This is the driven link of a delta robot, 320 from drive axis to elbow, swinging from 40 degrees above level to 100 below at up to 600 degrees a second with 195 N m at peak. Taking the drive axis and the arm's mid-plane as datum, the reducer's 80 flange lies 35 to one side, with a 40 pilot bore, six M6 threads on 63 and a 6 mm pin at 30 degrees; a 118 cap closes the other side at 35, on four M4 screws on 103. At the elbow two M10 ball studs seat 47 either side of the mid-plane, and at radius 84 the hub must take a 6 mm pin for setting zero, 128 degrees round from the arm in its downward sense, and strike a rubber stop just past the lower limit. Just past the upper limit the arm's top meets a 20 rubber buffer, whose end hangs 150 above the drive axis and 114 out from it. Ninety a year, kept light, for a dry hall.

Every gram here is accelerated on each pick, so the arm is hollow. It is sand-cast in A356 round one core that comes out through the nose beyond the elbow; a plug closes the 18 bore afterwards. The core needs a second print through the open side of the hub's pocket, as its 15 neck at the nose can't hold it alone against the lift of the metal.

The section tapers as the bending moment does, from 79 high at 120 out to 43 at 270. Top and bottom walls are 5. At 220 out, 195 x 100 / 320 = 61 N m acts on a section 51 x 46, which gives less than 10 MPa, so strength asks for no thicker wall. The outside leans 2 degrees from the mid-plane, where the mould parts; the hub leans 1.6.

The hub has an 86 pocket with a 13 floor. Six M6 screws clamp that floor straight to the reducer, and their heads sit under the cap. A raised pilot centres the arm.

One lug on the hub does two jobs: its flank meets the stop, and the 6 mm hole through it takes the zero pin.

The model, in build123d:

```python
"""Upper arm. The origin lies on the drive axis in the arm's mid-plane; X runs to the elbow, Y down, and Z toward the reducer."""

import math
from bisect import bisect
from itertools import accumulate
from build123d import *

ARM_L = 320
ROD_SPAN = 150
STOP_R = 84
OUTPUT_PILOT = 40
OUTPUT_PCD = 63
OUTPUT_SCREWS = 6
OUTPUT_DOWEL_ANGLE = 30
HUB_D = 120
HUB_HALF = 35
HUB_POCKET = 86
HUB_FLOOR = 22
CAP_PCD = 103
ARM_ROWS = [(20, 55, 55, 31), (70, 50, 47, 30), (120, 43, 36, 28), (170, 37, 26, 25), (220, 33, 18, 23), (270, 28, 15, 22), (320, 17, 16, 21)]  # x, above, below, half width
ARM_WALL, ELBOW_D, ELBOW_END_D, NOSE_D, NOSE_L, NOSE_BORE = 5, 42, 26, 30, 25, 18
HUB_BLEND = 4
ELBOW_BLEND = 3
HUB_LUG_ANGLE, HUB_LUG_W, HUB_LUG_H, ZERO_PIN = 128, 28, 33, 6  # a pin through the lug into the gear housing holds the arm level while its encoder is zeroed
STUD_SEAT = 28
STUD_THREAD = 10
STUD_L = 18
BOSS_HALF = ROD_SPAN / 2 - STUD_SEAT
PITCH = {3: 0.5, 4: 0.7, 5: 0.8, 6: 1, 8: 1.25, 10: 1.5, 12: 1.75, 16: 2}
CLEAR = {3: 3.4, 4: 4.5, 5: 5.5, 6: 6.6, 8: 9, 10: 11, 12: 13.5, 16: 17.5}
UP = (0, 0, 1)
DOWN = (0, 0, -1)
LEFT = (-1, 0, 0)
RIGHT = (1, 0, 0)


def polar(radius, angle):
    return radius * math.cos(math.radians(angle)), radius * math.sin(math.radians(angle))


def ring_of(diameter, count, start=0):
    return [polar(diameter / 2, start + k * 360 / count) for k in range(count)]


def outline(corners):
    """A face through corners (x, y) or (x, y, radius)."""
    face = Face(Wire.make_polygon([(*c[:2], 0) for c in corners]))
    for x, y, radius in (c for c in corners if len(c) > 2):
        face = face.fillet_2d(radius, [v for v in face.vertices() if math.hypot(v.X - x, v.Y - y) < 1e-6])
    return face if face.normal_at().Z > 0 else -face


def turned(corners, mode=Mode.ADD, at=Location()):
    """Revolves the half section through corners (radius, z) about Z."""
    add(at * Solid.revolve(Plane.XZ * outline(corners), 360, Axis.Z), mode=mode)


def pegs(diameter, length, points, way=UP, mode=Mode.ADD):
    add([Solid.make_cylinder(diameter / 2, length, Plane(point, z_dir=way)) for point in points], mode=mode)


def holes(diameter, depth, points, way=DOWN):
    pegs(diameter, depth, points, way, Mode.SUBTRACT)


def tapped(size, depth, points, way=DOWN):
    """Blind threads, with the tap drill going three pitches deeper."""
    holes(size, depth, points, way)
    holes(round(size - PITCH[size], 1), depth + 3 * PITCH[size], points, way)


def level(points, z):
    return [(x, y, z) for x, y in points]


def slot(length, width):
    with BuildSketch(mode=Mode.PRIVATE) as sketch:
        SlotOverall(length, width)
    return sketch.face()


def arm_section(x, above, below, half, power=3.5):
    """A full oval across X, whose halves lean in from the parting at z = 0 by their draft."""
    middle, depth, edges = (below - above) / 2, (above + below) / 2, []
    lean = half * math.tan(math.radians(2))
    for side in (1, -1):
        turns = [k * math.pi / 400 for k in range(401)]
        rise = [abs(math.sin(t)) ** (2 / power) if 0 < k < 400 else 0 for k, t in enumerate(turns)]
        fine = [Vector(x, middle + (depth - lean * r) * math.copysign(abs(math.cos(t)) ** (2 / power), math.cos(t)), side * half * r) for t, r in zip(turns, rise)]
        run = [0, *accumulate((b - a).length for a, b in zip(fine, fine[1:]))]
        spots = [(bisect(run, s := run[-1] * k / 12) - 1, s) for k in range(1, 12)]
        points = [fine[0], *(fine[i] + (fine[i + 1] - fine[i]) * ((s - run[i]) / (run[i + 1] - run[i])) for i, s in spots), fine[-1]]
        ways = [Vector(0, -lean, way * side * half).normalized() * (run[-1] / 12) for way in (1, -1)]
        edges.append(Edge.make_spline(points, ways, parameters=list(range(13)), scale=False))
    return Wire(edges)


def arm_outside():
    with BuildPart(mode=Mode.PRIVATE) as arm:
        add(Solid.make_loft([arm_section(*row) for row in ARM_ROWS]))
        turned([(0, -HUB_HALF), (HUB_D / 2, -HUB_HALF), (HUB_D / 2 + 1, 0.5), (HUB_D / 2, HUB_HALF), (0, HUB_HALF)], at=Rot(0, 0, 180))
        turned([(0, -BOSS_HALF), (ELBOW_END_D / 2, -BOSS_HALF), (ELBOW_D / 2 - 1, -22, 30), (ELBOW_D / 2, 0.5), (ELBOW_D / 2 - 1, 22, 30), (ELBOW_END_D / 2, BOSS_HALF), (0, BOSS_HALF)], at=Pos(ARM_L, 0, 0) * Rot(0, 0, 60))
        pegs(NOSE_D, NOSE_L - 3, [(ARM_L + 3, 0, 0)], RIGHT)
        fillet([edge for edge in arm.edges().filter_by(GeomType.BSPLINE) if all(abs(math.hypot((edge @ t).X, (edge @ t).Y) - HUB_D / 2 - 0.5) < 0.6 for t in (0, 0.3, 0.6, 1))], HUB_BLEND)
        fillet([edge for edge in arm.edges().filter_by(GeomType.BSPLINE) if (box := edge.bounding_box()).size.X > 1 and ARM_L - 25 < box.min.X and box.max.X < ARM_L + 1], ELBOW_BLEND)
        extrude(Rot(0, 0, HUB_LUG_ANGLE) * Pos(STOP_R - 20, 0) * slot(HUB_LUG_W + 40, HUB_LUG_W), HUB_LUG_H, taper=2)
    return arm.part


def arm_room():
    """The hollow from the hub to the nose, where its core comes out."""
    rows = [(x, above - ARM_WALL, below - ARM_WALL, min(half - ARM_WALL, HUB_FLOOR - 2.5)) for x, above, below, half in ARM_ROWS]
    rows[0] = (rows[0][0], 28, 28, rows[0][3])
    rows[1] = (rows[1][0], 38, 36, rows[1][3])
    rows[-1] = (ARM_L - 6, 11, 10.5, 12)
    with BuildPart(mode=Mode.PRIVATE) as room:
        add(Solid.make_loft([arm_section(*row) for row in rows]))
        pegs(NOSE_BORE - 3, 30, [(ARM_L - 16, 0, 0)], RIGHT)
    return room.part


with BuildPart() as arm:
    add(arm_outside())
    turned([(0, HUB_HALF), (OUTPUT_PILOT / 2 - 0.02, HUB_HALF), (OUTPUT_PILOT / 2 - 0.02, HUB_HALF + 4), (0, HUB_HALF + 4)])
    add(arm_room(), mode=Mode.SUBTRACT)
    holes(HUB_POCKET, HUB_HALF + HUB_FLOOR, [(0, 0, HUB_FLOOR)])
    holes(NOSE_BORE, NOSE_L - 8, [(ARM_L + NOSE_L, 0, 0)], LEFT)
    holes(CLEAR[6], HUB_HALF - HUB_FLOOR, level(ring_of(OUTPUT_PCD, OUTPUT_SCREWS), HUB_HALF))
    holes(6, HUB_HALF - HUB_FLOOR, [(*polar(OUTPUT_PCD / 2, OUTPUT_DOWEL_ANGLE), HUB_HALF)])
    holes(ZERO_PIN, HUB_LUG_H, [(*polar(STOP_R, HUB_LUG_ANGLE), HUB_LUG_H)])
    tapped(4, 10, level(ring_of(CAP_PCD, 4, 45), -HUB_HALF), UP)
    for side in (-1, 1):
        tapped(STUD_THREAD, STUD_L + 3, [(ARM_L, 0, side * BOSS_HALF)], (0, 0, -side))

result = arm.part
```
